Palms push on this rear half of a toy cart's handle bar, so it must feel closed and smooth, and must not come off under a 90 N pull. Its partner, the front half, is 37 mm across with a woven relief 0.9 mm deep that has to run on over the joint; the two meet in a plane 1.2 mm behind the bar's axis, and the partner's ribs and cheeks reach back to a radius of 15.9 mm as far as 93.2 mm from the middle. The arms stand 97.7 mm from the middle, each with a socket that both halves share, with a 21.2 mm bore behind a 19.8 mm lip that ends 3 mm in; its slits stop 13 mm deep, and the partner fills it from 19.3 mm on. Yearly need: 60,000, for indoor use.

With ribs behind it, this half can be an even shell. I make it 2.5 mm thick, which leaves over 1.6 mm under the relief, with a hollow of 16 mm radius that leaves the partner's ribs and cheeks 0.1 mm of play. The relief matches the partner's and is shallow enough to leave the mould.

Holding it on is the main question, since a clip along the seam could be prised open. Instead, a tongue at each end completes the partner's stud and goes into the socket with it. It is 19 mm long, so it reaches 6 mm past the slits, into the part of the socket that can't spread. While the arms are in place, the cover can't lift off.

It is injection moulded in polypropylene, parted at the seam, with no slides. The gate is on the tip of a tongue, where its mark disappears inside the socket.

The part in FreeCAD (millimetres):

```python
"""Grip cover. The half of the bar that the palms push on. A tongue at each end completes the stud, so that the sockets lock the halves together. X runs along the bar from its middle, and Z points back from its axis, toward the palms."""

from math import radians, sin, tan
import FreeCAD as App
import Part
from FreeCAD import Vector

WALL = 2
HALF, FLARE = 88.5, 1.5  # half the room between the frames at x = 0; they spread toward the rear
GRIP_AT = (350, 475)
BARB = 0.6
LIP = 3
FINGER = 1.5
STUD_BLADE = 2.4
SNAP_PLAY = 0.3
GRIP_D, GRIP_STUD_D, GRIP_STUD_LONG = 37, 21, 21
WEAVE_PITCH, WEAVE_LONG, WEAVE_DEEP, WEAVE_RIDGE = 38, 57, 0.9, 3.5
GRIP_WALL = 2.5
FIN = (5, 24, 1.5)
SEAM = STUD_BLADE / 2
TONGUE_LONG = 19

ORIGIN, X_AXIS, Z_AXIS = Vector(0, 0, 0), Vector(1, 0, 0), Vector(0, 0, 1)


def half(x):
    """Half the room between the frames at x."""
    return HALF + x * tan(radians(FLARE))


def turned(profile, corners, radius):
    """A body of revolution about X from points (x, z), with the selected corners rounded."""
    points = [Vector(x, 0, z) for x, z in profile]
    stops = []
    for i, point in enumerate(points):
        if i not in corners:
            stops.append([point])
            continue
        a = (points[i - 1] - point).normalize()
        b = (points[(i + 1) % len(points)] - point).normalize()
        angle = a.getAngle(b) / 2
        reach = radius / tan(angle)
        middle = (a + b).normalize() * (radius / sin(angle) - radius)
        stops.append([point + a * reach, point + middle, point + b * reach])

    edges = []
    for i, stop in enumerate(stops):
        edges.append(Part.LineSegment(stops[i - 1][-1], stop[0]).toShape())
        if len(stop) == 3:
            edges.append(Part.Arc(*stop).toShape())
    return Part.Face(Part.Wire(edges)).revolve(ORIGIN, X_AXIS, 360)


def prism(profile, width):
    """A prism from points (x, z), centred across Y."""
    points = [Vector(x, -width / 2, z) for x, z in profile]
    return Part.Face(Part.makePolygon([*points, points[0]])).extrude(Vector(0, width, 0))


def drafted(length, width, height, angle):
    """A block that stands centred on the XY plane and narrows upward."""
    x, y = length / 2, width / 2
    inset = height * tan(radians(angle))
    wedge = Part.makeWedge(-x, 0, -y, inset - y, inset - x, x, height, y, y - inset, x - inset)
    return wedge.rotated(ORIGIN, X_AXIS, 90)


def quadrants(x0, x1, blade, r):
    """Four drafted pockets that leave a cross of two blades on a shaft along X."""
    pocket = drafted(x1 - x0, r, r + 1 - blade / 2, 1.5).rotated(ORIGIN, X_AXIS, 180)
    pockets = [
        pocket.translated(Vector((x0 + x1) / 2, side * (blade / 2 + r / 2 - 0.1), r + 1))
        for side in (1, -1)
    ]
    return Part.makeCompound(pockets + [p.rotated(ORIGIN, X_AXIS, 180) for p in pockets])


def stud(d, length):
    """A snap stud along X: a neck, a ring that the socket's lip catches, a cross of blades, and a domed end."""
    r = d / 2
    neck, catch = r - BARB - 0.1, LIP + SNAP_PLAY
    profile = [(-1, 0), (length + 1, 0), (length + 0.4, r), (catch, r), (catch, neck), (-1, neck)]
    return (
        turned(profile, (2,), 1)
        .cut(quadrants(0.1, catch - 0.2, STUD_BLADE, r))
        .cut(quadrants(catch + FINGER, length - 1.5, STUD_BLADE, r))
    )


def grip_bar():
    """The grip and its cover as one solid: a bar along X with a woven relief and a snap stud at each end."""
    end, r = half(GRIP_AT[0]), GRIP_D / 2

    # One lozenge of the weave: a shallow scoop with a ridge across its middle
    ridge = prism([(WEAVE_RIDGE, r - 2), (0, r + 1), (-WEAVE_RIDGE, r - 2)], 2 * r)
    scoop = prism(
        [(0, r - WEAVE_DEEP), (WEAVE_LONG, r + WEAVE_DEEP), (-WEAVE_LONG, r + WEAVE_DEEP)], r
    ).cut(ridge)

    bar = turned([(-end - 0.3, 0), (end + 0.3, 0), (end - 0.5, r), (0.5 - end, r)], (2, 3), 4)
    for k in range(-2, 3):
        for n in range(4):
            angle = 45 * (k % 2) - 22.5 + 90 * n
            bar = bar.cut(scoop.rotated(ORIGIN, X_AXIS, angle).translated(Vector(k * WEAVE_PITCH, 0, 0)))

    peg = stud(GRIP_STUD_D, GRIP_STUD_LONG).translated(Vector(end, 0, 0))
    bar = bar.fuse(peg).fuse(peg.rotated(ORIGIN, Z_AXIS, 180))

    # Fins level with the bar's axis enter the slits of the sockets, so that the grip can't turn; the seam leaves them all on the front half
    length = 2 * (end + FIN[0])
    return bar.fuse(Part.makeBox(length, FIN[1], FIN[2], Vector(-length / 2, -FIN[1] / 2, -FIN[2] / 2)))


def beyond_seam(tongue, angle):
    """All that lies beyond the seam on the cover's side of the bar, out to so far along the studs."""
    # The draft starts level with the bar's axis, below the seam
    inset = SEAM * tan(radians(angle))
    return drafted(
        2 * (half(GRIP_AT[0]) + tongue - inset), 2 * (GRIP_D - inset), GRIP_D, angle
    ).translated(Vector(0, 0, SEAM))


def cover_room():
    """The hollow within the cover's wall."""
    end, r = half(GRIP_AT[0]) - GRIP_WALL, GRIP_D / 2 - GRIP_WALL
    return turned([(-end, 0), (end, 0), (end - 0.8, r), (0.8 - end, r)], (2, 3), WALL)


cover = grip_bar().common(beyond_seam(TONGUE_LONG, 1.5)).cut(cover_room()).removeSplitter()

result = cover
Part.show(result)
```
